Front panel of a charging dock for a round robot. Datum: floor under the dock's middle, y to the rear.
- Dock body: plan 224 x 86 mm, corners of 21 mm. The panel fills its front from z = 38 to 108, back to y = -18 at the sides. Screw posts at (±90, -27), tops at z = 41.
- Robot: radius 175 mm, comes up to y = -36 on the centre line.
- Two contact plungers at x = ±48, z = 62.3: 8.2 x 19.2 mm at the root, narrowing 0.6 degrees a side forward. They slide 5 mm along y; their flanges must stop at y = -5.
- Circuit board: front face at y = 2, screws at x = ±62, z = 68.
- Infrared beams (three) leave a baffle at y = -18.7, |x| < 34, z = 82 to 92, and must pass through the panel undistorted.
- Bumps from the robot; 100,000 a year.

The panel has to hide the electronics and still let infrared out. Polycarbonate with a dye that is black to the eye and clear to infrared does both, and it is tough enough for knocks. A polished outside would show sink marks, for the board's bosses are solid and 5 mm thick where they stand on the 2.2 mm face. Their 1.75 mm holes cannot run on to the face, for the mould's pins would be 32 mm long and bend. A groove 2 mm wide and 0.7 mm deep therefore rings each boss's foot on the inside, which makes the marks shallower, and the outside gets a fine grain to hide what is left of them. Only the recess for the beams and the last 5 mm before the seam at each side stay polished, as their sides taper too little for grain.

The face is hollow with a 185 mm radius, so a robot pushed fully home keeps about 13 mm of air in front of it. A curved wall of even thickness would turn the beams by less than 0.2 degrees, but it would stand up to 3 mm off the flat baffle and let light stray sideways between the two. I therefore set a flat recess, 160 mm wide, into the upper part; its 2.2 mm wall ends 0.1 mm ahead of the baffle.

Sleeves for the plungers are moulded on behind the face. They guide over about 24 mm with 0.2 mm of play a side, and taper with the plungers so that the play stays even. Their ends at y = -5 are the plungers' outer stops.

Two bosses carry the board, and two tabs sit on the body's posts. Every fixing is thus hidden behind the panel. But these tabs alone would not hold the panel's top edge, 65 mm above them: a forward pull of 1 N there would bend their 2.5 mm enough to move it by about 0.9 mm. Two more tabs just under the top, 8 mm wide at (±99, -27), therefore have slots for pegs on the deck that closes the dock at z = 108. A 3 mm peg has 0.1 mm of play a side fore and aft, and 0.6 mm sideways, as the pegs stand 198 mm apart and their pitch scatters. The mould needs a slide from above for the slots. The deck's designer is asked for the two pegs, 3 mm in diameter and 5 mm long, with coned tips that draw the panel into line; without them the top edge stays loose.

The model, in CadQuery:

```python
"""Dock front."""

from math import copysign, radians, tan
import cadquery as cq

DRAFT = 0.6
WALL = 2
CLEAR = 3.2
FINE_PILOT = 1.75
Z_CONTACT = 62.3
DOCK = (224, 86)
DOCK_CORNER = 21
DOCK_HOLLOW, DOCK_HOLLOW_R = 20, 185  # its front follows the robot's rim
Z_DOCK_FRONT = 38
Z_DOCK_RECESS = 76
Z_DOCK_LID = 108
DOCK_SEAM, RECESS_HALF, RECESS_BACK = -18, 80, -21
PLUNGER_X = 48
PLUNGER = (8, 19)
PLUNGER_TRAVEL = 5
DOCK_BOARD_Y = 2
DOCK_BOARD_SCREWS = (62, 68)
DOCK_TAB = (90, -27)
DOCK_PEG = (99, -27)  # pegs on the deck, 3 thick, that hold the panel's top
BOSS_GROOVE = (4.5, 1.5)  # outer radius, and the wall left in front of it


def both(*places):
    """These places and their mirror images across the centre line."""
    return [(side * p[0], *p[1:]) for p in places for side in (1, -1)]


def rects(x, half, z0, z1):
    """A sketch of two rectangles, from z0 to z1, at x and its mirror image."""
    return cq.Sketch().push(both((x, (z0 + z1) / 2))).rect(2 * half, z1 - z0).reset()


def drafted(sketch, y0, y1):
    """The solid of a symmetric sketch in (x, z), true to size at y0 and narrowing toward y1 by the draft."""
    way = copysign(1, y1 - y0)
    plane = cq.Plane(origin=(0, y0, 0), xDir=(-way, 0, 0), normal=(0, way, 0))
    return cq.Workplane(plane).placeSketch(sketch).extrude(abs(y1 - y0), taper=DRAFT)


def dock_plan(inset):
    return (
        cq.Sketch()
        .rect(DOCK[0] - 2 * inset, DOCK[1] - 2 * inset)
        .vertices()
        .fillet(DOCK_CORNER - inset)
        .reset()
        .push([(0, -DOCK[1] / 2 + DOCK_HOLLOW - DOCK_HOLLOW_R)])
        .circle(DOCK_HOLLOW_R + inset, mode="s")
        .reset()
        .vertices(cq.selectors.BoxSelector((-89, -50, -1), (89, -30, 1)))
        .fillet(14 - inset)
        .reset()
    )


def dock_body(inset):
    """The dock's plan, true to size at the lid and narrowing downward by the draft."""
    height = Z_DOCK_LID - 20
    lean = height * tan(radians(DRAFT))
    return (
        cq.Workplane("XY", origin=(0, 0, 20))
        .placeSketch(dock_plan(inset + lean), dock_plan(inset).moved(cq.Location((0, 0, height))))
        .loft(ruled=True)
    )


def dock_recess(more):
    z0, z1 = Z_DOCK_RECESS - more, 130
    opening = cq.Sketch().push([(0, (z0 + z1) / 2)]).rect(2 * (RECESS_HALF + more), z1 - z0).reset()
    return drafted(opening, -50, RECESS_BACK + more)


def dock_front_room():
    return dock_body(2.2).cut(dock_recess(2.2))


SLEEVE_END = DOCK_BOARD_Y - PLUNGER_TRAVEL - WALL


def plunger_guides():
    half = PLUNGER[1] / 2 + 0.3
    section = rects(PLUNGER_X, PLUNGER[0] / 2 + 0.3, Z_CONTACT - half, Z_CONTACT + half).vertices().fillet(2.8).reset()
    return drafted(section, SLEEVE_END, -40)


def dock_front_limits():
    """How far the front reaches: to the seam on each side, and past the recess in the middle."""
    edge = (
        cq.Workplane("YZ")
        .polyline([
            (-60, Z_DOCK_FRONT + 0.65),
            (DOCK_SEAM - 0.45, Z_DOCK_FRONT + 0.1),
            (DOCK_SEAM + 0.35, Z_DOCK_LID - 0.2),
            (-60, Z_DOCK_LID - 0.75),
        ])
        .close()
        .extrude(130, both=True)
        .edges("|X")
        .edges("<Z")
        .fillet(9)
    )
    middle = (
        cq.Workplane("YZ")
        .polyline([
            (-60, Z_DOCK_FRONT + 0.65),
            (-10, Z_DOCK_FRONT + 0.1),
            (-10, Z_DOCK_LID - 0.2),
            (-60, Z_DOCK_LID - 0.75),
        ])
        .close()
        .extrude(130, both=True)
    )
    width = cq.Sketch().push([(0, 65)]).rect(2 * (RECESS_HALF + 5), 130).reset()
    return edge.union(middle.intersect(drafted(width, -10, -50)))


# The outside has a fine grain; the recess and the last 5 mm before the side seams are polished
front = dock_body(0).cut(dock_recess(0)).cut(dock_front_room()).intersect(dock_front_limits())

# grooves round the feet of the board's bosses, against sink marks
groove_r, groove_wall = BOSS_GROOVE
grooves = (
    cq.Workplane("XZ", origin=(0, -28, 0))
    .pushPoints(both(DOCK_BOARD_SCREWS))
    .circle(groove_r)
    .extrude(10)
    .intersect(dock_body(groove_wall))
)
front = front.cut(grooves)

# sleeves for the plungers, bosses for the board, tabs for the body and for the deck's pegs
within = dock_body(1)
sleeves = (
    rects(PLUNGER_X, PLUNGER[0] / 2 + 2.3, Z_CONTACT - PLUNGER[1] / 2 - 2.3, Z_DOCK_RECESS - 1)
    .vertices("<Y")
    .fillet(4.8)
    .reset()
)
bosses = cq.Sketch().push(both(DOCK_BOARD_SCREWS)).circle(2.6).reset()
body_tabs = rects(DOCK_TAB[0], 5, Z_DOCK_FRONT + 2.87, Z_DOCK_FRONT + 5.4)
peg_tabs = rects(DOCK_PEG[0], 4, Z_DOCK_LID - 3.2, Z_DOCK_LID - 1.6)
behind = [
    drafted(sleeves, -36, SLEEVE_END),
    drafted(bosses, -38, DOCK_BOARD_Y),
    drafted(body_tabs, -44, DOCK_TAB[1] + 4.5),
    drafted(peg_tabs, -44, DOCK_PEG[1] + 4.5),
]
for solids in behind:
    front = front.union(solids.intersect(within))

front = front.cut(plunger_guides())
board_side = cq.Plane(origin=(0, DOCK_BOARD_Y, 0), xDir=(-1, 0, 0), normal=(0, 1, 0))
front = (
    front.copyWorkplane(cq.Workplane(board_side))
    .pushPoints(both(DOCK_BOARD_SCREWS))
    .cskHole(FINE_PILOT, FINE_PILOT + 0.6, 90, depth=9.5)
)
front = front.cut(
    cq.Workplane("XY", origin=(0, 0, Z_DOCK_FRONT + 2.6))
    .pushPoints(both(DOCK_TAB))
    .circle(CLEAR / 2)
    .extrude(3)
)

# slots for the pegs, wide enough for the scatter of their pitch
front = front.cut(
    cq.Workplane("XY", origin=(0, 0, Z_DOCK_LID - 5))
    .pushPoints(both(DOCK_PEG))
    .rect(4.2, CLEAR)
    .extrude(5)
    .edges("|Z")
    .fillet(1.5)
)

result = front
```
